- Holds a miniature guide rail to a slotted aluminium column, from inside the slot.
- Datum: middle of the rail; depths from the column's face.
- Rail: 360 mm long, nine M3 screws at 40 mm pitch, outermost at ±160. The screws reach 10.5 mm below the face.
- Slot: opening 8.2 mm wide. The lips' flat inner faces start 4.5 mm deep and end 13 mm apart. The floor is 13.5 mm deep. The part enters from the slot's end.
- Load: one ball block pulls the rail off the face with about 115 N, anywhere along it.
- Dry, indoors.
- Two a year.

Nine loose nuts would each have to be found under a rail hole. One strip with nine M3 threads at 40 mm pitch brings them all into line at once, so I make it as long as the rail, 360 mm.

It is 12 mm wide. That stays within the 13 mm flat of the lips and bears on (12 - 8.2) / 2 = 1.9 mm at each side. At 4 mm thick it gives each screw 1.3 diameters of thread. The screw tip comes 2 mm out of the back and still clears the slot floor by 3 mm.

Mild steel S235 gives M3 a stronger thread than aluminium of the same thickness. The outline is laser-cut, and the holes are drilled and tapped in a jig to hold the pitch.

The model, in CadQuery:

```python
"""Nut strip. The origin is the middle of the strip, 6.5 mm below the column's face; z points out toward the rail."""

import cadquery as cq


# miniature rail, size 15
GUIDE_LENGTH, GUIDE_PITCH = 360, 40
STRIP_W, STRIP_T = 12, 4

result = (
    cq.Workplane("XY")
    .box(GUIDE_LENGTH, STRIP_W, STRIP_T)
    .faces(">Z")
    .workplane()
    .rarray(GUIDE_PITCH, 1, GUIDE_LENGTH // GUIDE_PITCH, 1)
    .hole(3)
)
```
